- Root fitting of a removable drone arm whose rotor turns clockwise. It joins the arm's tube to a socket on the body.
- Datum: the nose, x outward along the arm, z up.
- Carbon tube: 26 outside, 24 inside, starting at x 3; a notch 2.05 wide and 3.5 long under its end must face down.
- Socket: 32.1 bore, mouth at x 21. Its 20° cones widen outward from 30.5 at x 0.5 to 32.1, and again to 33.8 at the mouth.
- A hand collar presses inward at x 26; its bore there is 26.6.
- Plug: body 16 x 6 on the axis, flange on the nose, latches 3.1 behind.
- A fixed 4 mm pin, 9.5 above the axis, enters the nose and reaches x 18.
- Thrust: 17 N up at x 330.
- Damp and dusty; 80 a year.

Any play here is magnified at the motor, so the ferrule touches its socket only on two 20° cones, one at the nose and one at the mouth. Between them it drops to 28.6 mm. There the wall over the tube is 1.2 mm; even if it carried the full moment alone, 17 × 310 / 679 mm³ gives 8 MPa.

6061-T6 turned from bar keeps the cones true to each other and to the bore. The bore is 26.2 mm, for a 0.1 mm glue line over 23 mm of tube. The outer end tapers to 31 mm, where the collar bears.

The 3 mm nose wall takes the plug's latches, with 0.1 mm of float all round for blind mating. A 4.1 mm hole at 9.5 above the axis, countersunk on the nose, admits the pin. A 2 mm hole low in the same wall holds a dowel that fits the tube's notch, so the tube can be bonded at only one angle. It is anodised against damp.

The model, in CadQuery:

```python
"""Ferrule CW."""

import math
import cadquery as cq

SOCKET_R, SOCKET_LENGTH = 103, 38
PLUG_WIDTH = 16
PLUG_HEIGHT = 6
PLUG_FLOAT = 0.1
KEY_D = 4
KEY_PLAY = 0.1
KEY_Z_CW = 9.5
LEAD_IN = 0.5
FERRULE_R, FERRULE_LENGTH, FERRULE_WALL, FERRULE_D = 120, 26, 3, 32
CONE_LENGTH, CONE_ANGLE, CONE_LAND = 2.5, 20, 1
WAIST_D, WAIST_RAMP, FERRULE_END_D = 28.6, 3, 31
CONE_SLOPE = math.tan(math.radians(CONE_ANGLE))
MOUTH_X = SOCKET_R + SOCKET_LENGTH - FERRULE_R
TUBE_D = 26
GLUE_LINE = 0.1
DOWEL_D = 2
DOWEL_Z = DOWEL_D / 2 - TUBE_D / 2 - GLUE_LINE


def ferrule_outline():
    """Its outside from the nose to the end: cone, land, waist, land, cone and a taper under the collar's lip."""
    r, waist, mouth_cone = FERRULE_D / 2, WAIST_D / 2, MOUTH_X - CONE_LENGTH
    crest = r + (CONE_LENGTH + LEAD_IN) * CONE_SLOPE
    return [(0, r - CONE_LENGTH * CONE_SLOPE), (CONE_LENGTH, r), (CONE_LENGTH + CONE_LAND, r), (CONE_LENGTH + CONE_LAND + WAIST_RAMP, waist),
            (mouth_cone - CONE_LAND - WAIST_RAMP, waist), (mouth_cone - CONE_LAND, r), (mouth_cone, r), (MOUTH_X + LEAD_IN, crest), (MOUTH_X + 2 * LEAD_IN, crest),
            (FERRULE_LENGTH, FERRULE_END_D / 2)]


key_z = KEY_Z_CW

bore = TUBE_D / 2 + GLUE_LINE
result = (
    cq.Workplane("XY")
    .polyline([(0, 0), (FERRULE_WALL, 0), (FERRULE_WALL, bore), (FERRULE_LENGTH - LEAD_IN, bore), (FERRULE_LENGTH, bore + LEAD_IN), *ferrule_outline()[::-1]])
    .close()
    .revolve(360, (0, 0, 0), (1, 0, 0))
    .copyWorkplane(cq.Workplane("YZ"))
    .slot2D(PLUG_WIDTH + 2 * PLUG_FLOAT, PLUG_HEIGHT + 2 * PLUG_FLOAT)
    .moveTo(0, DOWEL_Z)
    .circle(DOWEL_D / 2)
    .cutBlind(FERRULE_WALL)
    .copyWorkplane(cq.Workplane("ZY"))
    .pushPoints([(key_z, 0)])
    .cskHole(KEY_D + KEY_PLAY, KEY_D + KEY_PLAY + 2 * LEAD_IN, 90, FERRULE_WALL)
)
```
